On a robot's sprung drive wheel, a coil spring stands on a moving steel tongue round a fixed upright 8 mm rod, and this part closes the spring's top and also ends the tongue's upward travel. The tongue swings about a pivot, so at that stop it has tilted by 4° and moved 5.3 mm sideways from its place at rest. Taking the tongue's upper face at rest as zero, the spring (24 mm outside, 19 mm inside) must end at 50 mm, and a glued rubber washer, 16 mm across and 3 mm thick, must have its lower face at 10.9 mm. An M8 lock nut on the rod holds everything down against at most 400 N; 300 are needed a year, for use indoors near the floor.

One piece can do both jobs if it reaches down inside the spring. A flange 26 across and 4 thick covers the 24 mm spring. Below it a nose 16 across runs down to the washer. Its length follows from the heights: 50 - 10.9 - 3 = 36.1. The nose clears the spring's inside by 1.5 all round at rest and matches the washer's diameter.

It doesn't clear the spring over the whole travel. At the stop the tongue has moved 5.3 sideways, 3.8 more than the gap, and drags the spring's foot against nose and washer. A slimmer nose can't cure that: 9.5 - 5.3 leaves a radius of 4.2, and the bore alone takes 4.15. So the foot must slide on the tongue: grease the tongue under the spring with a grease that the rubber stands, and look at nose and washer for wear at each service.

The bore is 8.3, so the cap slides on the 8 mm rod with 0.15 a side. The nut then sets the spring's length and the stop's height together, and the two cannot drift apart.

At 400 N the nose, with about 147 mm² of section, sees under 3 MPa of plain pressure. The tilted tongue meets the washer at its edge, so the force can sit up to 8 off the axis: 400 x 8 / 373 mm³ adds 8.6 MPa of bending, about 11 in all. Strength is no issue, so I choose aluminium 6061-T6, which turns fast and doesn't rust. The cap is turned and drilled from bar in one chucking, parted off, and faced on top. A 0.5 chamfer breaks the nose's edge.

The part in OpenSCAD (millimetres):

```openscad
// Spring cap, nose down. Its z = 0 is the flange's underside, 50 above the tongue's upper face at rest.

$fn = 96;

AXLE_X = -75;
WHEEL_D = 150;
AXLE_Z = WHEEL_D / 2;
CARRIER_T = 5;
CARRIER_ROOF = 40;
PIVOT_ARM = 95;
PIVOT_DROP = 26;
SWING = 4;
TONGUE_X = -50;
PIVOT_X = AXLE_X + PIVOT_ARM;
PIVOT_Z = AXLE_Z - PIVOT_DROP;
GUIDE_X = AXLE_X + TONGUE_X;
GUIDE_D = 16;
GUIDE_ROD = 8;
BUFFER_T = 3;
SPRING_FITTED = 50;
SPRING_Z = AXLE_Z + CARRIER_ROOF + CARRIER_T;
CAP_D = 26;
CAP_T = 4;
BUFFER_GAP = (PIVOT_X - GUIDE_X + GUIDE_D / 2) * tan(SWING);
UPPER_BUFFER_Z = round(10 * (PIVOT_Z + (SPRING_Z - PIVOT_Z) / cos(SWING) + BUFFER_GAP)) / 10;

CAP_NOSE = SPRING_Z + SPRING_FITTED - UPPER_BUFFER_Z - BUFFER_T;
CAP_PROFILE = [
    [GUIDE_D / 2 - 0.5, -CAP_NOSE],
    [GUIDE_D / 2, 0.5 - CAP_NOSE],
    [GUIDE_D / 2, 0],
    [CAP_D / 2, 0],
    [CAP_D / 2, CAP_T]
];
CAP_BORE = GUIDE_ROD + 0.3;
eps = 0.01;

// Half the section of a round piece, closed along the axis: radius and height.
module solid_of(profile) {
    rotate_extrude()
        polygon(concat(
            [[0, profile[0][1]]],
            profile,
            [[0, profile[len(profile) - 1][1]]]
        ));
}

module cap() {
    difference() {
        solid_of(CAP_PROFILE);
        translate([0, 0, -CAP_NOSE - eps])
            cylinder(d = CAP_BORE, h = CAP_NOSE + CAP_T + 2 * eps);
    }
}

cap();
```
